- Turns the moving contacts of all three poles together, so that the load can never be joined to both sources.
- Datum: middle pole x = 0, along the shaft.
- Two fixed bushes: 11 mm bore at x −103 to −98.5, and 10 mm bore at x 91 to 95.5. Their flanges face each other.
- Between them, flywheel discs, contact carriers and spacers fill the shaft. All have square bores, 12.1 mm at their narrowest. The carriers are glued on with epoxy, which fills their play.
- A drive fork presses on from the left, at x −112.25 to −103.25. Its 10.91 mm bore has two flats 8.46 mm apart, parallel to a side of the square.
- A fourth pole can be coupled at the right by a 3 mm cross pin at x 115.5.
- It swings 49° in about 34 ms, from rest to rest, 6,000 times.
- Three jaws grip with 56 N each at 62 mm radius. With friction of 0.3 they need 3 × 56 × 0.3 × 0.062 = 3.1 N m to slide once closed. To close, they must first be spread by 15° wedges on the fixed contacts, which takes up to 3 × 56 × tan(15° + 16.7°) × 0.062 = 6.4 N m.
- 3,000 a year.

If one pole could lag or slip, the two sources would no longer be kept apart. So I use one solid shaft whose square section drives every carrier without keys. The carriers' 0.1 mm of play would let a contact lag by 0.1 / 12 × 62 = 0.5 mm, so epoxy fills it.

The 12 mm square is stiff enough. Even with all 6.4 N m of the closing jaws at its far end, it twists 6,400 × 189 / (80,000 × 2,920) = 0.0052 rad, or 0.32 mm at the contacts.

The drive end is the weak place: the whole torque, with what it takes to speed up and stop the shaft, passes through two flats 8.5 mm apart. That is why the bar is 42CrMo4, bought quenched and tempered. Both journals are turned on it, the flats are milled, and it is blackened.

The journals are 10.95 and 9.95 mm for their bushes. Both are smaller than the square, whose ends form shoulders 0.2 mm from the bush flanges and so locate the shaft endways. At the right the journal runs on to x 122 and has the 3 mm cross hole for a fourth pole.

CAD program (OpenSCAD, mm):

```openscad
// Contact shaft.

$fn = 96;

PLATE = 3;
PLAY = 0.2;
END_PLAY = 0.5;
RUN = 0.05;  // taken off a journal
CHAMFER = 0.5;
WEIGHT_X = -131.5;
WEIGHT_W = 19;
DRIVE_PLATE_X = WEIGHT_X + WEIGHT_W;
DRIVE_PLATE_T = 5;
FORK_T = 4;
FORK_X = DRIVE_PLATE_X + DRIVE_PLATE_T + END_PLAY / 2;
FORK_HUB = [19, 5];
CHEEK_X = FORK_X + FORK_T + END_PLAY / 2;
END_BRACKET_X = 92.5;
// bore, seat, flange and its thickness
FORK_BUSH = [11, 15, 19, 1.5];
END_BUSH = [10, 14, 18, 1.5];
SQUARE = 12;
JOURNALS = [FORK_BUSH[0] - RUN, END_BUSH[0] - RUN];
FLATS = 8.5;
SHAFT_X = [FORK_X - FORK_HUB[1], 122];
COUPLING_HOLE = [115.5, 3];  // for the pin that drives a fourth pole
SQUARE_X = [CHEEK_X + PLATE + FORK_BUSH[3] + PLAY, END_BRACKET_X - END_BUSH[3] - PLAY];
eps = 0.01;

function span(pair) = pair[1] - pair[0];

// Round bar up from the origin, chamfered at its top
module journal(diameter, length) {
    r = diameter / 2;
    rotate_extrude()
        polygon([
            [0, 0], [r, 0], [r, length - CHAMFER],
            [r - CHAMFER, length], [0, length]
        ]);
}

difference() {
    union() {
        rotate([0, -90, 0]) journal(JOURNALS[0], -SHAFT_X[0]);
        rotate([0, 90, 0]) journal(JOURNALS[1], SHAFT_X[1]);
        translate([SQUARE_X[0], -SQUARE / 2, -SQUARE / 2])
            cube([span(SQUARE_X), SQUARE, SQUARE]);
    }

    // Two flats for the fork
    for (z = [FLATS / 2, -FLATS / 2 - SQUARE])
        translate([SHAFT_X[0] - eps, -SQUARE, z])
            cube([FORK_HUB[1] + FORK_T + eps, 2 * SQUARE, SQUARE]);

    translate([COUPLING_HOLE[0], 0, 0])
        cylinder(d = COUPLING_HOLE[1], h = 2 * SQUARE, center = true);
}
```
